A hinged cover closes the switchgear bay inside an air-shower chamber and carries the inner controls; it is wiped with isopropanol, and 300 are made a year. From its middle, x toward the hinges and y up, the opening's sides are at ±360, the panel below ends at y −221.5, the screw heads of a lamp it swings under hang to y 222.4, and the frame behind lies 7.1 mm back from the flush face. It takes M4 hinge screws at x 346.3, y ±135 and ±165; a 16 mm latch with 14 mm flats at (−312, 0); 22 mm devices at (145, −5.5) and (−190, 149.5); an M5 earth stud at (110, 129.5); and a display board on M3 posts at ±65, ±20 about (−245, −123.5), with a 30 × 22 window at x −280 and a 4 × 16 cable slot at x −170 on that line. Two stiffening ribs, 640 mm long and 25 mm deep, are welded across its back at y −175.5 and 179.5.

The cover should lie flush, stay flat and need only a few hand-fitted parts. A shallow pan of 1.21 mm stainless 304, laser cut and folded on four sides, does that together with the two ribs, which keep it from bowing between hinges and latch. The sheet between them still gives a little when the stop button is pressed. Its flanges are 7.1 mm deep and fill the rebate down to the frame.

The face is 717 × 439 mm. That leaves 1.5 mm at each side and 2 mm to the panel below. The top edge stops at y 219.5, so it passes about 3 mm under the lamp's screw heads.

All openings are cut with the blank. The latch hole keeps two flats, so the latch body can't turn with its key. Hinge and display holes are sized for clinch nuts and pressed standoffs, 5.4 and 4.2 mm, so those fixings need no loose nuts near live switchgear. The earth stud has its own 5 mm hole, because a hinge is no reliable earth path.

The model, in FreeCAD:

```python
"""Left upper cover."""

import FreeCAD as App
import Part
from FreeCAD import Vector

SKIN = 1.21
CLINCH_HOLE = {3: 4.2, 4: 5.4, 5: 6.4, 6: 8.7}
HEIGHT = 2250
ROOF_H = 100
CEILING = HEIGHT - ROOF_H
REBATE = 7.1
REBATE_Y = 360
HIGH_SEAM = 1700
EARTH_STUD_D = 5
COVER_W, SEAM_GAP = 2 * REBATE_Y - 3, 1
UPPER_COVER = (HIGH_SEAM + SEAM_GAP, CEILING - 10)
BUTT_Y = 150
BUTT_PITCH = 30
BUTT_X = (COVER_W / 2 + REBATE_Y) / 2
BUTT_COVER_SCREW = -13
LATCH_X = -312
LATCH_D = 16
LATCH_FLATS = 14
INNER_STOP_AT = (145, 1915)
KEYPAD_AT = (-245, 1797)
DISPLAY_WINDOW = (30, 22)
DISPLAY_X = -35
KEYPAD_TAIL_X, TAIL_SLOT = 75, (4, 16)  # just beyond the display board's end
BUZZER_AT = (-190, 2070)
COVER_STUD_AT = (110, 2050)
BUTTON_HOLE = 22.3
DISPLAY_BOARD = (140, 50)
BOARD_EDGE = 5


def board_holes(size, at=(0, 0)):
    return [(at[0] + i * (size[0] / 2 - BOARD_EDGE), at[1] + j * (size[1] / 2 - BOARD_EDGE)) for i in (-1, 1) for j in (-1, 1)]


def span(size, middle=0):
    return middle - size / 2, middle + size / 2


def block(x, y, z):
    return Part.makeBox(abs(x[1] - x[0]), abs(y[1] - y[0]), abs(z[1] - z[0]), Vector(min(x), min(y), min(z)))


def rounded_block(x, y, z, radius):
    """A block, centred on y = 0, with its two lower edges along y rounded."""
    shape = block(x, y, z)
    edges = [e for e in shape.Edges if abs(e.CenterOfMass.z - min(z)) < 1e-6 and abs(e.CenterOfMass.y) < 1e-6]
    return shape.makeFillet(radius, edges)


def channel(across, along, height, t):
    """A sheet along y with its two sides folded up. Inside radii are t."""
    outside = rounded_block(span(across), span(along), (0, height), 2 * t)
    inside = rounded_block(span(across - 2 * t), span(along), (t, height), t)
    return outside.cut(inside)


def holes(points, d, ends):
    return [Part.makeCylinder(d / 2, ends[1] - ends[0], Vector(x, y, ends[0])) for x, y in points]


def pan(length, width, height, t):
    """A tray on z = 0 with four walls folded up, relieved at the corners; the walls along x cover the ends of the others."""
    relief = 2 * t + 0.3
    wall = (relief, height)
    tray = channel(length, width - 2 * relief, height, t)
    parts = [channel(width, length - 2 * relief, height, t).rotated(Vector(0, 0, 0), Vector(0, 0, 1), 90)]
    for s in (-1, 1):
        parts.append(block((s * length / 2, s * (length / 2 - t)), span(width - 2 * t - 0.4), wall))
        parts.append(block(span(length), (s * width / 2, s * (width / 2 - t)), wall))
    return tray.fuse(parts).removeSplitter()


def cover_middle(cover):
    return (cover[0] + cover[1]) / 2


BUTT_ROWS = [y for s in (-1, 1) for y in span(BUTT_PITCH, s * BUTT_Y)]


def on_cover(cover, points):
    return [(y, z - cover_middle(cover)) for y, z in points]


COVER_NUTS = [(BUTT_X + BUTT_COVER_SCREW, y) for y in BUTT_ROWS]


def cover_pan(cover):
    return pan(COVER_W, cover[1] - cover[0], REBATE, SKIN).mirror(Vector(0, 0, 0), Vector(0, 0, 1))


def double_flat(x, d, across_flats, ends):
    cylinder = Part.makeCylinder(d / 2, ends[1] - ends[0], Vector(x, 0, ends[0]))
    return cylinder.common(block(span(d + 2, x), span(across_flats), ends))


def hinged_pan(cover):
    """The hinges are at +x, the latch at -x."""
    cuts = holes(COVER_NUTS, CLINCH_HOLE[4], (-SKIN, 0))
    cuts.append(double_flat(LATCH_X, LATCH_D + 0.3, LATCH_FLATS + 0.2, (-SKIN, 0)))
    return cover_pan(cover).cut(cuts)


def make_left_upper_cover():
    (x, y), button, buzzer = on_cover(UPPER_COVER, [KEYPAD_AT, INNER_STOP_AT, BUZZER_AT])
    cuts = holes([button, buzzer], BUTTON_HOLE, (-SKIN, 0))
    cuts += holes(on_cover(UPPER_COVER, [COVER_STUD_AT]), EARTH_STUD_D, (-SKIN, 0))
    cuts += holes(board_holes(DISPLAY_BOARD, (x, y)), CLINCH_HOLE[3], (-SKIN, 0))
    cuts.append(block(span(DISPLAY_WINDOW[0], x + DISPLAY_X), span(DISPLAY_WINDOW[1], y), (-SKIN, 0)))
    cuts.append(block(span(TAIL_SLOT[0], x + KEYPAD_TAIL_X), span(TAIL_SLOT[1], y), (-SKIN, 0)))
    return hinged_pan(UPPER_COVER).cut(cuts)


result = make_left_upper_cover()
Part.show(result)
```
